- Until a flow controller is fitted, a welded spool fills its place so that the panel can be leak-tested. This part is one end of the spool: it joins a port below to a level tube.
- Datum: port centre on the underside; x points to the spool's other port, 79.8 mm away.
- Tube: 6 x 0.8 mm, along x at z = 20, butt-welded at x = 15.25. The welder needs 6 mm of straight end. Each end is cut 0.07 mm longer than drawn; the weld takes that up.
- Block below: tapped M4 at x = 0, y = ±10.9, for M4 x 12 screws with 7 mm heads, turned from above. About 5 mm of thread should engage.
- Seal: a metal C-ring in a foil 10 mm wide and 0.076 mm thick. Closed space 1.276 mm high; the block's recess gives 0.6 mm of it and is 7.4 mm across.
- The next component's base starts at x = -6.85; those at the sides start at y = ±16.25.
- Process gas or nitrogen, vacuum to 10 bar.
- 5,400 a year.

The flange has to fit a controller's port, leave its two screws open from above and end in a weldable tube. I mill foot, post and stub as one piece of 316L and electropolish it. Only the tube weld remains.

- **Foot:** 10 mm wide, like the seal's foil, and 28.5 mm long. It stays 1.85 mm from the next component, so either can be lifted out alone. At 7 mm thick it lets a 12 mm screw engage by about 5 mm.
- **Post:** 10 x 8 mm, with the 8 mm along the line of screws. It clears their heads by 3.4 mm and leaves 1.7 mm of wall beside the 4.6 mm bore.
- **Passage:** one hole goes up from the port and one comes in through the stub. They meet at a right angle at tube height, and neither needs a plug.
- **Stub:** 6 mm outside and 4.4 mm inside, to match the tube. It stands 10.25 mm out of the post, more than the welder's 6 mm. The model shows it as welded; I cut it 0.07 mm longer, to x = 15.32, so that the ports end up 79.8 mm apart.
- **Recess:** 7.4 mm across and 0.6 mm deep, which completes the seal space.

The model, in CadQuery:

```python
"""Spool flange."""

from math import radians, tan
import cadquery as cq

PITCH = 30.5
BASE = 28.5
BASE_T = 7
BOLT = 10.9
BORE = 4.6
SEAL_D = 7.4
SEAL_DEEP = 0.6
CLEAR_M4 = 4.5
POINT = tan(radians(31))  # a drill's point, per mm of radius
TUBE_D = 6
TUBE_WALL = 0.8
CUBE, LEG = 8, PITCH / 2
TUBE_BORE = TUBE_D - 2 * TUBE_WALL
PAST = 1.5  # the upright bore runs so far past the tube's axis
SPOOL_Z = 20
SPOOL_T = 10
STAND = (True, True, False)


def drilled(d, depth):
    return (
        cq.Workplane("XZ")
        .polyline([(0, 0), (d / 2, 0), (d / 2, depth), (0, depth + d / 2 * POINT)])
        .close()
        .revolve(360, (0, 0, 0), (0, 1, 0))
    )


def tube(d):
    return cq.Workplane("YZ", origin=(0, 0, SPOOL_Z)).circle(d / 2).extrude(LEG)


def base_holes(body, ports, screws):
    """Screw holes and seal recesses of a component."""
    return (
        body.faces("<Z")
        .workplane(origin=(0, 0, 0))
        .pushPoints(screws)
        .hole(CLEAR_M4)
        .faces("<Z")
        .workplane(origin=(0, 0, 0))
        .pushPoints([(x, 0) for x in ports])
        .circle(SEAL_D / 2)
        .cutBlind(-SEAL_DEEP)
    )


flange = (
    cq.Workplane("XY")
    .box(SPOOL_T, BASE, BASE_T, centered=STAND)
    .union(cq.Workplane("XY").box(SPOOL_T, CUBE, SPOOL_Z + CUBE / 2, centered=STAND))
    .union(tube(TUBE_D))
)
flange = base_holes(flange, ports=(0,), screws=[(0, -BOLT), (0, BOLT)])
flange = flange.cut(drilled(BORE, SPOOL_Z + PAST)).cut(tube(TUBE_BORE))

result = flange
```
